Mains terminals lie under a hatch in a plastic cover. This hood closes the hatch and holds the cable gland.

Heights in mm are from the cover's flat top:
- Round the hatch stands a rim, 25.5 along the cover, 23.5 across and 1.2 high. It locates the hood.
- The cover is 40 wide. It has two 2.4 holes, 11 deep, 15 to each side of the hatch's centre.
- Screws are 2.9 x 32 with 5.5 heads, driven from above. They need about 10 in the cover.
- The gland is M12. Outside it is 16.8 across and must clear the cover; inside is a nut 17 across flats and 5 thick.
- The lead, 5.7 thick, leaves along the cover. Its pull comes on the hood.
- Three cores must bend from the gland down to the terminals.
- Flame-retardant, indoors. Yearly quantity: 2,000.

The screws settle the height: 32 less 10 in the cover leaves 22. The hood is moulded in PC-ABS V0, 30 x 41 at its foot, with walls 2 thick and 4.5° of draft.

Inside it is 26 long, which gives 0.25 of play at each end of the hatch's rim. Screw bosses 6 wide run in from the side walls and leave 24 between them, again 0.25 on each side. They stand the full height, so the screws clamp solid plastic and not a hollow roof.

The gland's hole is 12.5 across and 11 above the cover, in the end wall. The gland's 16.8 body then clears the cover by about 3. The nut ends about 3 short of the screw bosses. A slide in the mould forms this wall's face round the hole; the rest draws straight. The top has a 0.8 edge radius, and two small notches in one side edge.

CAD program (CadQuery, mm):

```python
"""Terminal hood. X runs along the cover and Z up from it; the cover's flat top is at Z = 47.5, the hatch's centre at X = 98.5, Y = 0."""

from math import radians, tan
import cadquery as cq

CAP_EDGE_R = 0.8
TAPPING_CLEAR = 3.4
BOSS_D = 6
COVER_Y = 47.5
HOOD_Z, HOOD_L, HOOD_W, HOOD_H, HOOD_R, HOOD_DRAFT = 98.5, 30, 41, 22, 3, 4.5
HOOD_NOTCHES, HOOD_NOTCH_L, HOOD_NOTCH_H = [(103.5, 3.5), (89.5, 1.5)], 3.5, 0.6
HOOD_SCREWS = [(HOOD_Z, -15), (HOOD_Z, 15)]
GLAND_Y = 58.5
GLAND_D = 12
WALL = 2
MOULD_PLAY = 0.25
RIB_DRAFT = 0.6
ROOT_R = 0.5


def lean(length, angle):
    return length * tan(radians(angle))


GLAND = cq.Location((HOOD_Z - HOOD_L / 2 + lean(GLAND_Y - COVER_Y, HOOD_DRAFT), 0, GLAND_Y), (0, HOOD_DRAFT - 90, 0))


def hood_bosses(level):
    """The bosses for the hood's screws, which run out to the side walls."""
    bosses = cq.Workplane("XY")
    spread = 2 * lean(HOOD_H, RIB_DRAFT)
    for z, x in HOOD_SCREWS:
        length = 2 * abs(x) + BOSS_D
        boss = (
            cq.Workplane("XY", origin=(z, 2 * x, level))
            .slot2D(length, BOSS_D, 90)
            .workplane(offset=HOOD_H)
            .slot2D(length + spread, BOSS_D + spread, 90)
            .loft(ruled=True)
        )
        bosses = bosses.add(boss)
    return bosses


def hood_form(inset):
    """The hood's outside, or with a wall's inset its hollow."""
    outline = (
        cq.Sketch()
        .rect(HOOD_L - 2 * inset, HOOD_W - 2 * inset)
        .vertices()
        .fillet(HOOD_R - inset / 4)
    )
    form = (
        cq.Workplane("XY", origin=(HOOD_Z, 0, COVER_Y))
        .placeSketch(outline)
        .extrude(HOOD_H - inset, taper=HOOD_DRAFT)
        .faces(">Z")
        .edges()
        .fillet(ROOT_R if inset else CAP_EDGE_R)
    )
    if inset:
        for boss in hood_bosses(COVER_Y).vals():
            form = form.cut(cq.Workplane(obj=boss))
    return form


back = COVER_Y + HOOD_H
hood = hood_form(0).cut(hood_form(WALL))

screw_holes = (
    cq.Workplane("XY", origin=(0, 0, COVER_Y))
    .pushPoints(HOOD_SCREWS)
    .circle(TAPPING_CLEAR / 2 + lean(HOOD_H, RIB_DRAFT))
    .extrude(HOOD_H, taper=RIB_DRAFT)
)
hood = hood.cut(screw_holes)

notch_depth = 2 * (lean(HOOD_H - HOOD_NOTCH_L, HOOD_DRAFT) + HOOD_NOTCH_H)
notch_spread = 2 * lean(HOOD_NOTCH_L, HOOD_DRAFT)
for z, width in HOOD_NOTCHES:
    notch = (
        cq.Workplane("XY", origin=(z, HOOD_W / 2, back - HOOD_NOTCH_L))
        .rect(width, notch_depth)
        .workplane(offset=HOOD_NOTCH_L)
        .rect(width + notch_spread, notch_depth + notch_spread)
        .loft(ruled=True)
    )
    hood = hood.cut(notch)

gland_hole = (
    cq.Workplane("YZ", origin=(GLAND * cq.Location((0, 0, -WALL / 2))).toTuple()[0])
    .circle(GLAND_D / 2 + MOULD_PLAY)
    .extrude(WALL, both=True)
)
result = hood.cut(gland_hole)
```
